Design the heating winding of a 200 ohm braking resistor; the tolerance is 10%.

It goes round a flat, riveted mica carrier, 47 wide and 1.9 thick, with 158 mm of length free for it. The carrier lasts to 700 °C. Packed sand surrounds everything later and carries off the heat.

From the carrier's centre (x across, y along, z up), one end is welded on a steel terminal at x = 15, y = -88.5, and the other at x = -15, y = 88.5. Both terminals have their top faces at z = 1.35.

The load is 200 W without end, and stops of 12 kJ at up to 850 V, which is 3.6 kW. No insulation on the wire would survive, so turns must not touch. 20,000 a year.

Nichrome 80/20 stands the heat and changes little in resistance. Diameter is the main choice. At 0.35 mm, 200 ohm takes 17.6 m, with 194 cm² of surface to pass 3.6 kW into sand and mica. At 0.25 mm it would take 9 m, with little over a third of that surface.

A turn round the carrier is 101 mm long, so there are 174 turns. At a pitch of 0.88 they fill 153 of the 158 mm, in one layer. The gap between bare turns is 0.53 mm, and neighbours differ by only 850 / 174 = 5 V.

The wire runs straight across each face and moves on half a pitch round each edge. It is wound taut, so the edges hold the turns until the sand fixes them. Each end leaves over the carrier's edge, with bends of R1, and runs straight to its weld.

The part in FreeCAD (millimetres):

```python
"""Resistance wire."""

from math import hypot, pi
import FreeCAD as App
import Part
from FreeCAD import Vector

OHMS = 200
LENGTH = 216
SEAL_T = 5  # depth of each seal
MICA_T = 0.5
PLATE_T = 1
BOX_L = LENGTH - 2 * (SEAL_T + PLATE_T)
CARD_T = 0.7
NECK_W = 47
BAY_L = 19
PACK = 2 * CARD_T + MICA_T
BAY_Y = BOX_L / 2 - BAY_L
BRIDGE_L = 11
BRIDGE_T = 0.4
BRIDGE_Y = BAY_Y + BRIDGE_L / 2
RESISTIVITY = 1.09e-3  # NiCr 80/20, ohm mm
WIRE_D, PITCH = 0.35, 0.88
TAIL_X, WIRE_R = 15, 1  # its welds, and the bends of its ends
ON_CARD, ON_BRIDGE = (PACK + WIRE_D) / 2, PACK / 2 + BRIDGE_T + WIRE_D / 2
WIRE_L = OHMS / RESISTIVITY * pi * WIRE_D**2 / 4  # 17.6 m
EDGE_R = hypot(ON_CARD, PITCH / 4)  # of a turn round the carrier's edge
TURNS = round(WIRE_L / (2 * (NECK_W + pi * EDGE_R)))  # 174
WOUND_L, EDGE_X = TURNS * PITCH, NECK_W / 2 + EDGE_R


def line(a, b):
    return Part.LineSegment(a, b).toShape()


def bent_line(points, radius):
    """Edges of a polyline with its corners rounded."""
    edges, start = [], points[0]
    for before, corner, after in zip(points, points[1:], points[2:]):
        a, b = (before - corner).normalize(), (after - corner).normalize()
        half = a.getAngle(b) / 2
        bisector = (a + b).normalize()
        setback = radius * (a + b).Length / (a - b).Length
        arc_start, arc_end = corner + a * setback, corner + b * setback
        middle = corner + bisector * (hypot(radius, setback) - radius)
        edges += [line(start, arc_start), Part.Arc(arc_start, middle, arc_end).toShape()]
        start = arc_end
    return edges + [line(start, points[-1])]


def winding_path():
    """From the terminal at x = 15 to the one at x = -15: straight across each face, and half a pitch on round each edge."""
    x, end = NECK_W / 2, -WOUND_L / 2
    under, over, next_under = end + PITCH / 2, end + PITCH, end + 3 * PITCH / 2
    tail = [Vector(TAIL_X, -BRIDGE_Y, ON_BRIDGE), Vector(EDGE_X, end, ON_BRIDGE),
            Vector(EDGE_X, under, -ON_CARD), Vector(-x, under, -ON_CARD)]
    far_tail = [Vector(-p.x, -p.y, p.z) for p in reversed(tail)]
    turn = [Part.Arc(Vector(-x, under, -ON_CARD), Vector(-EDGE_X, (under + over) / 2, 0), Vector(-x, over, ON_CARD)).toShape(),
            line(Vector(-x, over, ON_CARD), Vector(x, over, ON_CARD)),
            Part.Arc(Vector(x, over, ON_CARD), Vector(EDGE_X, (over + next_under) / 2, 0), Vector(x, next_under, -ON_CARD)).toShape(),
            line(Vector(x, next_under, -ON_CARD), Vector(-x, next_under, -ON_CARD))]
    turns = [edge.translated(Vector(0, k * PITCH, 0)) for k in range(TURNS - 1) for edge in turn]
    return Part.Wire(bent_line(tail, WIRE_R) + turns[:-1] + bent_line(far_tail, WIRE_R))


path = winding_path()
diameter = WIRE_D

first = path.Edges[0]
start = first.valueAt(first.FirstParameter)
direction = first.tangentAt(first.FirstParameter)
profile = Part.Wire(Part.Circle(start, direction, diameter / 2).toShape())
wire = path.makePipeShell([profile], True, False)

result = wire
Part.show(result)
```
